Without its cable, a bicycle brake blade must still swing back and sit firmly on its rest stop. This spring does that. Millimetres from the pivot's centre; x along the handlebar toward the cable, y toward the bar, z up.
- It lies round a 10 mm boss, in an 18 mm round recess in the blade. Floor at z 1.5, cheek above at z 4.5.
- The blade has a 1.2 mm hole at (3.2, −6), going down from the floor.
- The fixed bracket offers a wall at x 5.2 where y is 12, facing −x.
- Seen from above, the blade turns clockwise by up to 52° when pulled.
- Torque at rest: at least 25 N mm.
- It sits in the wet, and is dropped in by hand before the blade enters the bracket.

A torsion coil fits the ring-shaped room. I use 0.8 mm spring wire, 2.1 turns of 12 mm mean diameter. The coil is 2.7 mm high, within the 3 mm between floor and cheek.

Its rate is 206,000 x 0.8⁴/(64 x 12 x 2.1) = 52 N mm per radian. Formed 35° more open than it sits, it gives about 32 N mm at rest. At full pull the coil tightens to about 10.4 mm inside, still clear of the boss.

One end turns down through a 1.2 mm bend into a straight tang for the blade's hole. The other runs out 11.5 mm as a straight leg to the bracket's wall, where it catches by itself as the blade slides in. CNC forming makes both ends in one go, and zinc flake keeps off rust.

The part in CadQuery (millimetres):

```python
"""Return spring."""

import math

import cadquery as cq

RECESS_Z = 1.5
WIRE_D = 0.8
COIL_R = 6
COIL_PITCH = 0.9
COIL_ANGLE = 760
LEG_L, LEG_ANGLE, TANG_RUN, TANG_R, TANG_L = 11.5, 5.8, 2, 1.2, 2.5

COIL_Z = RECESS_Z + WIRE_D / 2 + 0.1
COIL_H = COIL_PITCH * COIL_ANGLE / 360


def coil_point(angle, z):
    """Point on the coil's cylinder, and the level direction along the coil there."""
    c, s = math.cos(math.radians(angle)), math.sin(math.radians(angle))
    return cq.Vector(COIL_R * c, COIL_R * s, z), cq.Vector(-s, c, 0)


def spring_path():
    """Centre line of the spring: tang, coils, and the leg that bears on the bracket."""
    start, down = LEG_ANGLE - COIL_ANGLE, cq.Vector(0, 0, -1)
    coil = cq.Wire.makeHelix(COIL_PITCH, COIL_H, COIL_R).moved(
        cq.Location((0, 0, COIL_Z), (0, 0, 1), start)
    )
    coil_start, forward = coil_point(start, COIL_Z)
    coil_end, leg = coil_point(LEG_ANGLE, COIL_Z + COIL_H)
    back = forward * -1
    run = coil_start + back * TANG_RUN
    knee = run + (back + down) * TANG_R
    tip = knee + down * TANG_L
    wire = cq.Wire.assembleEdges(
        [
            cq.Edge.makeLine(tip, knee),
            cq.Edge.makeTangentArc(knee, down * -1, run),
            cq.Edge.makeLine(run, coil_start),
            coil.Edges()[0],
            cq.Edge.makeLine(coil_end, coil_end + leg * LEG_L),
        ]
    )
    return wire, tip


path, tip = spring_path()
result = (
    cq.Workplane("XY", origin=tip.toTuple())
    .circle(WIRE_D / 2)
    .sweep(path, transition="transformed")
)
```
